A hot blade welds the strap in a strapping machine. It stands on an arm that a cam moves in and out once per turn. Design the cam.

- Shaft: 17 mm with a 5 mm key standing 2 mm proud, turning at 40 rpm so that its rear side rises. At home (0°) the key points to the rear.
- The arm pivots 40 mm below the shaft's axis. Its roller is 19 mm across and 6 mm wide. With the blade in, the roller's centre is level with the shaft and 28.5 mm in front of it. With the blade out, the arm has swung 8° forward.
- Springs pull the roller on to the cam with up to about 200 N.
- Blade out until 82°, in from 128° to 168°, out again from 212°.
- Along the shaft there are 24 mm between a collar and the next cam. The roller's middle is 4 mm from the collar. The arm's side plate starts 8.8 mm from the collar and, with the blade in, comes within 14.25 mm of the shaft's axis.
- 1,000 a year, with no adjustment in service.

The springs pull the blade in and the cam pushes it out, so the cam is high for most of the turn and has one hollow. If something blocks the blade on its way in, only the springs press on it.

With the arm in, the roller's centre is 28.5 mm from the shaft, which makes the hollow 19 mm in radius. Swung out by 8°, the centre is 34.1 mm away, so the high part is 24.6 mm. As the roller also moves round the shaft while the arm swings, the profile is laid out from its true positions. Each ramp is two arcs that run smoothly into the dwells, so the blade starts and stops without a knock.

The disc is 8 mm thick for the 6 mm roller. A 28 mm hub fills the 24 mm of shaft, so no spacer is needed, and stays 5 mm inside the hollow. But it clears the arm's side plate by only 0.25 mm, which is too little: the plate's cut edge may be 0.2 mm out and its holes another 0.1 mm, and a hub that rubs there holds the roller off the cam. The hub must come down to 27 mm, which leaves 0.75 mm at the plate and 2.7 mm of steel over the keyway. The cam is turned, milled and broached from 16MnCr5, then case-hardened and ground to resist wear.

The part in CadQuery (millimetres):

```python
"""Heater cam at home: x points to the rear, y up, and z along the shaft from the collar."""

from math import atan2, cos, degrees, hypot, radians, sin
import cadquery as cq

SHAFT_D = 17
KEY = 5
KEY_PLAY = 0.08
CAM_T = 8
CAM_HUB_D = 28
ROLLER_D = 19
BAR = 24
ARM_DROP = 40
ARM_ROLLER_Y = 28.5
HEATER_OUT = 8
HANDOVER = 80, 126
HEATER_TIMING = [(HANDOVER[0] + 2, HEATER_OUT), (HANDOVER[1] + 2, 0), (168, 0), (212, HEATER_OUT)]


def polar(r, angle):
    return cq.Vector(r * cos(radians(angle)), r * sin(radians(angle)))


def cam_face(stations):
    """The roller's centre runs on dwells and two-arc ramps through (radius, polar angle), clockwise, from the dwell that ends at the first; the cam lies inside that path."""
    last = stations[-1][0], stations[-1][1] + 360
    start = polar(*last)
    path = cq.Workplane("XY").moveTo(start.x, start.y)
    for (r0, a0), (r1, a1) in zip([last] + stations, stations):
        p0, p1, t0, t1 = polar(r0, a0), polar(r1, a1), polar(1, a0 - 90), polar(1, a1 - 90)
        if r0 == r1:
            path = path.threePointArc(polar(r0, (a0 + a1) / 2), p1)
            continue
        along, bend = (p1 - p0).dot(t0 + t1), 2 * (1 - t0.dot(t1))
        reach = ((along ** 2 + bend * (p1 - p0).Length ** 2) ** 0.5 - along) / bend
        middle = (p0 + p1 + (t0 - t1) * reach) * 0.5
        path = path.tangentArcPoint(middle, relative=False).tangentArcPoint(p1, relative=False)
    return path.close().offset2D(-ROLLER_D / 2)


def swung(y, z, swing):
    """Where a point of the arm lies when the arm is swung forward: how far in front of the shaft's axis, and how far above it."""
    c, s = cos(radians(swing)), sin(radians(swing))
    return y * c + z * s, z * c - y * s - ARM_DROP


def arm_cam_face(timing, hand):
    rollers = [(turn, *swung(ARM_ROLLER_Y, ARM_DROP, swing)) for turn, swing in timing]
    return cam_face([(hypot(y, z), 90 - hand * degrees(atan2(y, z)) - turn) for turn, y, z in rollers])


face = arm_cam_face(HEATER_TIMING, -1)
length = BAR

hub = cq.Workplane("XY").circle(CAM_HUB_D / 2).extrude(length)
bore = cq.Workplane("XY").circle(SHAFT_D / 2).extrude(length)
keyway = cq.Workplane("XY").box(SHAFT_D / 2 + 2.3, KEY + KEY_PLAY, length, centered=(False, True, False))

result = face.extrude(CAM_T).union(hub).cut(bore).cut(keyway)
```
